Small tyre for the swivelling nose wheel of an indoor toy robot. All sizes are from the wheel's axis and middle plane.

The plastic hub that it sits on is 4 mm wide at the rim and 4.6 mm over the boss in its middle, which meets the fork legs first. Its seat is crowned: 8.6 mm across in the middle and 8.2 mm at the edges. The finished wheel must be 14 mm across. It runs in a fork with 5 mm between the legs and a plate 8.2 mm above the axis.

It normally carries 2 N, and 7 N when the robot is set down on its nose. It rolls on hard floors at up to 0.3 m/s, and the fork swings right round at each change of direction, so the tyre has to pivot on the spot without much drag or marking. It must stay on without glue. We need 100,000 a year.

Pivoting on the spot decides the shape. A flat tread would scrub across its whole width each time the fork swings round. This tyre has a half-round crown of 2 mm radius, which touches the floor in a small patch on the middle plane.

It is 4 mm wide, like the hub's rim, and leaves half a millimetre to each fork leg when the wheel is centred. When the hub's boss touches a leg, 0.3 mm is left there, so the rubber doesn't rub. At 7 mm radius it clears the plate above by 1.2 mm.

Natural rubber grips without glue if it is stretched. The bore is 8.39 mm in the middle for a seat of 8.6, about 2.5 per cent smaller. It follows the hub's crown and is 0.4 mm narrower in diameter at the edges, so the tyre can't walk off sideways. In the middle the rubber is 2.8 mm thick.

It is pressed from a charge of rubber in a mould parted at the crown, where the tyre is widest.

CAD program (OpenSCAD, mm):

```openscad
// Caster tyre.

$fn = 96;

RUBBER_SEAT = 0.975;
CASTER_R = 7;
CASTER_W = 4;
CASTER_HUB_R = 4.3;

half = CASTER_W / 2;
seat = RUBBER_SEAT * CASTER_HUB_R;

module profile() {
    arc_steps = $fn / 2;
    polygon(concat(
        [[seat - 0.2, half], [seat, 0], [seat - 0.2, -half]],
        [for (i = [0 : arc_steps])
            let (a = -90 + 180 * i / arc_steps)
            [CASTER_R - half + half * cos(a), half * sin(a)]]
    ));
}

rotate_extrude() profile();
```
